Two thin aluminium rails run side by side under an aircraft and are pushed lengthwise by its launcher. They need bracing against each other between their end fixings.

- Clear distance between the rails: 54.
- Each rail is 6 thick and 18 high, with a 5.5 mm hole at each bracing point. M5 button screws come from outside and reach 10 past the rail's inner face.
- The fixings are 370 apart; bracing points lie 110 and 265 from the rear one.
- Each rail may carry 1.47 kN in compression.
- The part must stay within the rails' height.
- Outdoors, with grit and vibration.
- Quantity: 60 a year, two for each aircraft.

Unbraced, and taken as hinged at its ends, a 6 x 18 rail buckles sideways at about π² x 69,000 x 324 / 370² = 1.6 kN, hardly more than its 1.47 kN. With two braces the rails can bow apart or together only over 155 mm, which takes about 9 kN.

A brace has to hold the distance and take a screw at each end, and its flat ends resist a bow of both rails to one side. A round bar turned from 6061-T6 does that. Its length is the 54 mm between the rails, faced at both ends so that the rails stand parallel.

The diameter is 10 mm. That leaves 2.5 mm of wall round an M5 thread and stays well within the rail's 18 mm. The threads are blind and 12 deep, for 10 mm of screw, and the middle stays solid. Chamfers of 0.5 mm take off the burr and keep the ends flat on the rails.

The model, in FreeCAD:

```python
"""Keel spacer."""

import math
import FreeCAD as App
import Part
from FreeCAD import Vector

PITCHES = {2: 0.4, 2.5: 0.45, 3: 0.5, 4: 0.7, 5: 0.8, 6: 1, 10: 1.5}  # ISO coarse threads
KEEL_HALF = 27
Z = Vector(0, 0, 1)


def bore(body, d, depth, origin, up):
    return body.cut(Part.makeCylinder(d / 2, depth, origin, -up))


def tapped(body, d, depth, origin, up):
    """A blind thread down from origin, against up, and its tap drill's further depth."""
    body = bore(body, d, depth, origin, up)
    return bore(body, d - PITCHES[d], drilled_depth(d, depth), origin, up)


def drilled_depth(d, depth):
    return depth + math.ceil(6 * PITCHES[d]) / 2


KEEL_TAP_DEPTH = 12
PILLAR_D = 10


def pillar(length):
    """Tapped M5 from both ends."""
    spacer = Part.makeCylinder(PILLAR_D / 2, length, Vector(0, 0, -length / 2))
    spacer = spacer.makeChamfer(0.5, [e for e in spacer.Edges if isinstance(e.Curve, Part.Circle)])
    for side in (1, -1):
        spacer = tapped(spacer, 5, KEEL_TAP_DEPTH, Vector(0, 0, side * length / 2), Z * side)
    if length < 3 * KEEL_TAP_DEPTH:
        spacer = bore(spacer, 5 - PITCHES[5], length, Vector(0, 0, length / 2), Z)
    return spacer


def make_keel_spacer():
    return pillar(2 * KEEL_HALF)


result = make_keel_spacer()
Part.show(result)
```
